Design the foot of the robot's torso, which is lifted off the base for transport. It lies flat on a steel deck.

Measure from the body's vertical axis, with angles from the front toward the robot's left:

- Four torso posts, 20 mm square, stand on it at 233 mm radius, at 66, 114, -66 and -114 degrees, one face outward. Each has an M6 thread in its foot.
- Two 10 mm guide pins rise from the deck at 210 mm radius, at 45 and 315 degrees.
- Three M6 threads in the deck, at 210 mm radius and 90, 180 and 270 degrees, take hand knobs.
- The skin around it has an inside radius of 243.5 mm.
- An electrical panel whose corners reach 187 mm radius must pass through the middle.

Torso, head and arms weigh 34 kg. A 60 N push on the head acts 1 m above the deck. Twelve a year.

The weight nearly settles the load case by itself: 34 x 9.81 x 0.241 m = 80 N·m holds the torso down against a 60 N·m push. The knobs only have to clamp, so a flat ring is enough.

It is laser-cut from 6 mm 6061-T6 plate. The post screws must sit flush underneath, because the ring lies on the deck. Their countersinks are about 3.5 mm deep and leave 2.5 mm of metal; 4 mm plate would leave almost none.

The outside radius is 241 mm, clear of the skin. Only at the posts do four square lugs reach out to 243 mm, so each post stands on metal over its whole foot. The 194 mm inner radius passes the panel's corners with 7 mm to spare.

The pin holes are 10.2 mm, close enough to locate the torso and loose enough to lower it on by hand. The knob holes are 6.6 mm. Post holes are drilled and countersunk after cutting.

The part in build123d (millimetres):

```python
"""Waist ring. Foot of the torso; the skin stands round it."""

import math
from build123d import *

CLEAR = {2: 2.4, 3: 3.4, 4: 4.5, 5: 5.5, 6: 6.6, 8: 9, 10: 11}  # clearance holes
SINK = {3: 6.8, 6: 13.5}  # countersinks for ISO 10642
WAIST_R, WAIST_IN_R, WAIST_PIN_R, PLATE_T = 241, 194, 210, 6
PIN_AZ = (45, 315)
PIN_D = 10
KNOB_AZ = (90, 180, 270)
POST, POST_FACE_R, POST_AZ = 20, 243, (66, -66, 114, -114)  # the skin lies on the four posts only, and may be 2 out of round between them
POST_R = POST_FACE_R - POST / 2
FLIP = Rot(0, 180, 0)


def sin(angle):
    return math.sin(math.radians(angle))


def cos(angle):
    return math.cos(math.radians(angle))


def round_body(r, azimuth):
    return r * sin(azimuth), -r * cos(azimuth)


with BuildPart() as waist:
    with BuildSketch():
        Circle(WAIST_R)
        with Locations(*[Rot(0, 0, az) * Pos(0, -POST_R) for az in POST_AZ]):
            Rectangle(POST, POST)
        Circle(WAIST_IN_R, mode=Mode.SUBTRACT)
        with Locations(*[round_body(WAIST_PIN_R, az) for az in PIN_AZ]):
            Circle(PIN_D / 2 + 0.1, mode=Mode.SUBTRACT)
        with Locations(*[round_body(WAIST_PIN_R, az) for az in KNOB_AZ]):
            Circle(CLEAR[6] / 2, mode=Mode.SUBTRACT)
    extrude(amount=PLATE_T)
    with Locations(*[Pos(*round_body(POST_R, az)) * FLIP for az in POST_AZ]):
        CounterSinkHole(CLEAR[6] / 2, SINK[6] / 2, PLATE_T, 90)

result = waist.part
```
